- Lets a hand-turned screw lock a removable wing tip onto a drone's wing.
- The tip brings a 12 mm round pin, which slides in along the span. Datum: the pin's axis, at the screw.
- An M4 screw, 20 long with a 10 mm head, comes from above and threads into the pin.
- Ribs carry the pin. The facing sides of the two beside the screw lie 31.5 inboard and 6.5 outboard of it.
- The wing's upper surface is 13.4 above the axis, with an 8.6 mm hole at the screw. Inside, there is room to 11 above and 12 below.
- Load: the ribs take the tip's lift, about 33 N. What remains here is the screw's clamping, some 400 N when tightened by hand.
- Outdoors, -10 to 45 °C. 120 a year.

Two bores cross here, one for the pin and one for the screw, and a boss has to reach through the skin. Printing in PA12 gives all of it in one light piece, with no tooling for 120 a year.

The body is a 16 mm square bar, 37.8 mm long, so it fits between the ribs with 0.1 mm of epoxy at each end. The pin's bore is 12.3 mm, which slides freely and leaves 1.85 mm of wall at the sides.

An 8 mm boss rises to 14.5 mm above the pin's axis. It stands 1.1 mm proud of the skin, so the screw's head bears on the boss and never on the thin skin. Its seat is π/4 × (8² - 4.5²) = 34 mm², so 400 N gives 12 MPa, which PA12 stands. From there the 20 mm screw reaches 5.5 mm past the axis, nearly through the pin.

The 4.5 mm screw hole runs on through the underside.

The model, in CadQuery:

```python
"""Tip block."""

import cadquery as cq

BOND = 0.2
PLY = 3
RIB_X = {"root": 213, "inner boom": 486, "outer boom": 554, "aileron": 821, "outer": 1340, "closing": 1407, "tip": 1448}
TIP_PIN_Z = 6
TIP_PIN_D = 12
TIP_SCREW_X, TIP_SCREW_Z = 1440, 20.5

span = (RIB_X["closing"] + (PLY + BOND) / 2 - TIP_SCREW_X, RIB_X["tip"] - (PLY + BOND) / 2 - TIP_SCREW_X)
length = span[1] - span[0]
end = cq.Workplane("YZ", origin=(span[0], 0, 0))

block = end.rect(16, 16).extrude(length)
post = cq.Workplane("XY").circle(8 / 2).extrude(TIP_SCREW_Z - TIP_PIN_Z)
pin_hole = end.circle((TIP_PIN_D + 0.3) / 2).extrude(length)
screw_hole = cq.Workplane("XY", origin=(0, 0, -8)).circle(4.5 / 2).extrude(28)

result = block.union(post).cut(pin_hole).cut(screw_hole)
```
